The floor of a welded and painted steel cargo tray comes in two sheets, and this is the front one. From the inner face of the front wall, a 20 mm wide cross tube is centred 109.4 mm back and carries the joint with the rear sheet. The side walls are 598.8 mm apart, and 25 mm square posts fill both front corners. The rails have 4.2 mm rivet holes: three in front, 13.4 mm from the wall, on the centreline and 253 mm to either side; and one at each side, 41.4 mm back and 13.4 mm from the side wall. A bed of adhesive sealant holds the sheet to the rails and to the cross tube, which has no rivets. The sheet must go in from above, although the tray's upper edge, its underside 117.4 mm above the rails, leaves only 578.8 mm across. A loaded drop presses on it with 3.6 kPa. Rain must run off. One per cart, 150 a year, as light as practical.

The supports are close together, 80 mm clear between front rail and cross tube, so a thin light sheet will do. I take 1.5 mm aluminium 5052-H32: 3.6 kPa over 80 mm gives about 8 MPa. It is laser cut and stays flat.

The sheet measures 108.3 × 597.2 mm. That is wider than the opening, so one end goes under the edge first and the sheet is lowered tilted. It leaves 0.8 mm to the walls, and the corner notches leave the same to the posts. Its rear edge stops 0.3 mm before the middle of the cross tube, which leaves half the tube for the other sheet.

The five rivet holes are 5 mm over the rails' 4.2 mm, so that a welded frame slightly out of place still takes the rivets. A 6 mm hole drains it. It is painted on both faces before it goes in, because aluminium bare against steel would corrode in the wet.

The model, in build123d:

```python
"""Front floor. The origin is the middle of the tray, at the sheet's underside; the front is -x, and the front wall's inner face lies at x = -289.4."""

from build123d import *

TRAY_L, TRAY_W = 580, 600
TUBE = 20
END_X, SIDE_Y = (TRAY_L - TUBE) / 2, (TRAY_W - TUBE) / 2
CROSS_X = 180  # cross members
POST = 25
WALL_T = 0.6
POST_X, POST_Y = TRAY_L / 2 - WALL_T - POST / 2, TRAY_W / 2 - WALL_T - POST / 2
FLOOR_T, FLOOR_GAP, FLOOR_RIVET_HOLE = 1.5, 0.8, 5
FLOOR_L = TRAY_L - 2 * (WALL_T + FLOOR_GAP)
FLOOR_W = TRAY_W - 2 * (WALL_T + FLOOR_GAP)
FLOOR_SEAM = 0.6
DRAIN_D, DRAINS = 6, [(s * x, y) for s in (-1, 1) for x, y in ((230, -262), (155, 235))]
RIVET_INSET = 4
SIDE_RIVET_PITCH = 248
END_RIVET_PITCH = 253
RIVETS = [(k * SIDE_RIVET_PITCH, s * (SIDE_Y - RIVET_INSET)) for s in (-1, 1) for k in (-1, 0, 1)] + [
    (s * (END_X - RIVET_INSET), k * END_RIVET_PITCH) for s in (-1, 1) for k in (-1, 0, 1)]
BOX_L = 240
BOX_W = 370
BOX_STUD_IN = 12.5
BOX_STUD_X = 32
BOX_STUD_HOLE = 5
BOX_STUDS = [(a * (BOX_L / 2 + BOX_STUD_IN), k / 3 * (BOX_W / 2 + BOX_STUD_IN)) for a in (-1, 1) for k in (-3, -1, 1, 3)] + [
    (a * BOX_STUD_X, b * (BOX_W / 2 + BOX_STUD_IN)) for a in (-1, 1) for b in (-1, 1)]
CUT = Mode.SUBTRACT
way = -1

with BuildPart() as floor:
    with BuildSketch():
        Rectangle(FLOOR_L, FLOOR_W)
        with GridLocations(2 * POST_X, 2 * POST_Y, 2, 2):
            Rectangle(POST + 2 * FLOOR_GAP, POST + 2 * FLOOR_GAP, mode=CUT)
        for places, d in ((RIVETS, FLOOR_RIVET_HOLE), (BOX_STUDS, BOX_STUD_HOLE), (DRAINS, DRAIN_D)):
            with Locations(*places):
                Circle(d / 2, mode=CUT)
    extrude(amount=FLOOR_T)
    split(bisect_by=Plane((way * FLOOR_SEAM / 2 - CROSS_X, 0, 0), z_dir=(way, 0, 0)))

result = floor.part
```
